A ball nut has to push a robot's lift carriage with up to 4 kN either way. Taking the screw's axis as centre, the nut has a 40 mm body above a flange with six M6 screws on a 51 mm circle, three to each side and 45 degrees apart, and the carriage's flat face stands 35 mm in front with four M8 clearance holes, 60 mm apart across and 24 mm in height; grease arrives through that face, midway between the holes, and must reach the port in the nut's side, which faces the carriage 20 mm above the flange. The carriage's flanks, which stand out 24 mm from that face, leave 45 mm to each side, the guide blocks 46 mm and the column's wall 32 mm behind, the nut must find the screw's own line at assembly, and 300 are needed a year.

The force acts 35 mm from the carriage's face, so it tilts the bracket with 4 x 35 = 140 N m. A solid block is the stiffest answer in this room and needs no mould: C45, milled, 80 mm wide, 60.7 mm deep and 40 mm high. It leaves 5 mm to the carriage's flanks, and 6 mm to the guide blocks and to the wall.

The nut's body passes through a 40 mm bore and its flange is drawn up from below by six M6 threads. Four M8 threads, 15 mm deep, face the carriage. At 30 kN each, they hold some 18 kN by friction, so the joint needs no dowels. The bracket can therefore shift sideways in the carriage's clearance holes until it lies in line with the screw, and is then tightened. Toward the carriage it can't shift, and with its front face at the full 35 mm it would miss the screw's line there by whatever the parts scatter: the guide blocks' height alone may be 0.1 mm out. The front face therefore lies 34.7 mm from the bore's centre, which leaves a gap of 0.3 mm; at assembly the gap is measured and filled with a steel shim of 0.1 to 0.5 mm, with holes for the screws and the grease. The grease's hole is 4 mm wide, so that the O-ring in the carriage's face seals on the shim.

A 4 mm drilling at half height leads the grease from the front face into the bore.

CAD program (build123d, mm):

```python
"""Nut bracket."""

import math
from collections import namedtuple
from build123d import *

PITCH = {3: 0.5, 4: 0.7, 5: 0.8, 6: 1, 8: 1.25, 10: 1.5, 12: 1.75}  # ISO 261
DRILL_POINT = 0.3  # of the diameter, at 118 degrees
LEAD_IN = 0.5
SLOT_PLAY = 1  # a dowel's slot is so much longer than it is wide
UP = (0, 0, 1)
DOWN = (0, 0, -1)
REAR = (1, 0, 0)
SCREW_X = -15
NUT_D = 40
NUT_PCD = 51
NUT_ANGLES = (45, 90, 135, 225, 270, 315)
CARRIAGE_WEB_X = -50
BRACKET_W, BRACKET_H, BRACKET_REAR, BRACKET_SCREWS = 80, 40, 26, (60, 24)
BRACKET_SHIM = 0.3  # between carriage and bracket; at assembly 0.1 to 0.5, as measured
Holes = namedtuple("Holes", "kind d depth at way through sink pitch spare along", defaults=[None])


def drilled(d, depth, at, way=DOWN, through=True):
    return Holes("drill", d, depth, at, way, through, None, None, 0)


def slot_mouth(slot):
    return Plane(slot.at[0], x_dir=slot.along, z_dir=slot.way)


def tapped(d, depth, at, way=DOWN, through=False, pitch=None, spare_turns=3):
    return Holes("tap", d, depth, at, way, through, None, pitch or PITCH[d], spare_turns * (pitch or PITCH[d]))


def pilot_of(holes):
    """Diameter and depth of the drill that goes first."""
    return holes.d - {"tap": holes.pitch, "ream": 0.2, "slot": 0.5, "drill": 0}[holes.kind], holes.depth + (0 if holes.through else holes.spare)


def polar(r, angle, centre=(0, 0)):
    return centre[0] + r * math.cos(math.radians(angle)), centre[1] + r * math.sin(math.radians(angle))


def grid_of(w, h, centre=(0, 0)):
    return [(centre[0] + i * w / 2, centre[1] + j * h / 2) for i, j in ((1, 1), (-1, 1), (-1, -1), (1, -1))]


def at_z(points, z):
    return [(x, y, z) for x, y in points]


def at_x(points, x):
    return [(x, y, z) for y, z in points]


def chamfered(points):
    """A profile whose corners (r, z, chamfer) are broken."""
    out = []
    for k, point in enumerate(points):
        if len(point) == 2:
            out.append(point)
            continue
        for other in (points[k - 1], points[(k + 1) % len(points)]):
            f = point[2] / math.dist(point[:2], other[:2])
            out.append((point[0] + f * (other[0] - point[0]), point[1] + f * (other[1] - point[1])))
    return out


def spun(points):
    return Solid.revolve(Face(Wire.make_polygon([(r, 0, z) for r, z in chamfered(points)])), 360, Axis.Z)


def turned(points, mode=Mode.ADD):
    """A revolve about z of a profile of (radius, z)."""
    add(spun(points), mode=mode)


def block(x0, x1, y0, y1, z0, z1, mode=Mode.ADD):
    with Locations(((x0 + x1) / 2, (y0 + y1) / 2, (z0 + z1) / 2)):
        Box(abs(x1 - x0), abs(y1 - y0), abs(z1 - z0), mode=mode)


def seat(d, z0, z1, at=(0, 0), lead=LEAD_IN):
    """A bore from its mouth at z0 to z1, with a lead-in."""
    with Locations(at):
        turned([(0, z0), (d / 2 + lead, z0), (d / 2, z0 + math.copysign(lead, z1 - z0)), (d / 2, z1), (0, z1)], Mode.SUBTRACT)


def cut_holes(*groups, above=0.0):
    for holes in groups:
        r, (pilot, depth) = holes.d / 2, pilot_of(holes)
        if holes.kind == "slot":
            with BuildSketch(slot_mouth(holes).offset(-above)) as slot:
                SlotOverall(holes.d + SLOT_PLAY, holes.d)
            extrude(slot.sketch, holes.depth + above, dir=holes.way, mode=Mode.SUBTRACT)
            r = pilot / 2
        if holes.sink:
            mouth = [(holes.sink[0] / 2, -above), (holes.sink[0] / 2, holes.sink[1]), (r, holes.sink[1])]
        elif holes.kind == "ream":
            mouth = [(r + LEAD_IN + above, -above), (r, LEAD_IN)]
        else:
            mouth = [(r, -above)]
        if holes.through:
            floor = [(r, holes.depth), (0, holes.depth)]
        else:
            floor = dict.fromkeys([(r, holes.depth), (pilot / 2, holes.depth), (pilot / 2, depth), (0, depth + DRILL_POINT * pilot)])
        with Locations(*(Plane(at, z_dir=holes.way).location for at in holes.at)):
            turned([(0, -above), *mouth, *floor], Mode.SUBTRACT)


NUT_SCREWS = [polar(NUT_PCD / 2, a) for a in NUT_ANGLES]
BRACKET_FRONT = CARRIAGE_WEB_X - SCREW_X + BRACKET_SHIM
BRACKET_HOLES = [
    tapped(6, 12.5, at_z(NUT_SCREWS, 0), UP),
    tapped(8, 15, at_x(grid_of(*BRACKET_SCREWS, (0, BRACKET_H / 2)), BRACKET_FRONT), REAR),
    drilled(4, -BRACKET_FRONT - NUT_D / 2 + 1, [(BRACKET_FRONT, 0, BRACKET_H / 2)], REAR)]  # grease to the nut

with BuildPart() as bracket:
    block(BRACKET_FRONT, BRACKET_REAR, -BRACKET_W / 2, BRACKET_W / 2, 0, BRACKET_H)
    seat(NUT_D, 0, BRACKET_H)
    cut_holes(*BRACKET_HOLES)

result = bracket.part
```
